- The plug half of a take-apart joint between a stand's side frame and its handle.
- Datum: the end of the side frame's leg, a tube of 32 mm outside and 28 mm bore.
- Handle: a socket of the same tube, parallel to the leg and 0.5 mm lower, so that the part lies on the floor of the leg's bore; its mouth is 4 mm beyond the datum. The socket is slit and can be clamped down by 1 mm on the bore. It is clear and straight for 80 mm.
- A level M8 bolt crosses the joint 20 mm inside the socket and keys it against twist.
- The leg has an 8 mm weld hole below, 63 mm back from the datum, and a brace landing on top, its middle 69 mm back.
- Loads: 124 Nm of bending while lifting, and 1.5 times that without yielding; up to 156 Nm of twist when parked.
- The buyer pushes the joint together by hand, after painting. 40,000 a year.

The joint must be as strong as the leg it continues, yet fit inside it. A 27 x 3.5 mm tube in S355 has a modulus of 1,350 mm³ against the leg's 1,331, so 124 Nm gives 92 MPa, and 138 MPa at 1.5 times.

The wall is set by the bolt too. A twist of 156 Nm across the 23.5 mm between wall centres puts 6.6 kN on each side, or 237 MPa on 8 x 3.5 mm. A 2 mm wall would see about 390 MPa, above yield.

The 27 mm diameter leaves 1 mm in the bore for powder and easy entry, and the clamped socket takes that up. The tube is 139 mm long: 60 mm in the socket, 4 mm at the gap, where the ring weld forms a shoulder, and 75 mm in the leg. That reaches past the plug weld and under the brace. The cross hole is 8.1 mm, drilled after welding so that it lies square to the frame, and plugged for coating.

The model, in FreeCAD:

```python
"""Spigot. Along Z, with the leg's end at z = 0."""

import FreeCAD as App
import Part
from FreeCAD import Vector

SPIGOT_D, SPIGOT_WALL = 27, 3.5
SPIGOT_L = 60  # in the socket, whose bore is kept free of powder
STUB_L = 75  # in the leg, which it doubles as far as under the brace
SHOULDER_L = 4  # leg to socket: the spigot's ring weld forms the shoulder here
BOLT_AT = 20
BOLT_HOLE = 8.1  # jig-drilled in socket and spigot and kept free of powder, so that the joint has little twist

bolt_hole = Part.makeCylinder(
    BOLT_HOLE / 2,
    2 * SPIGOT_D,
    Vector(-SPIGOT_D, 0, SHOULDER_L + BOLT_AT),
    Vector(1, 0, 0),
)

length = STUB_L + SHOULDER_L + SPIGOT_L
bottom = Vector(0, 0, -STUB_L)
spigot = Part.makeCylinder(SPIGOT_D / 2, length, bottom)
bore = Part.makeCylinder(SPIGOT_D / 2 - SPIGOT_WALL, length, bottom)
spigot = spigot.cut(bore).cut(bolt_hole)

result = spigot
Part.show(result)
```
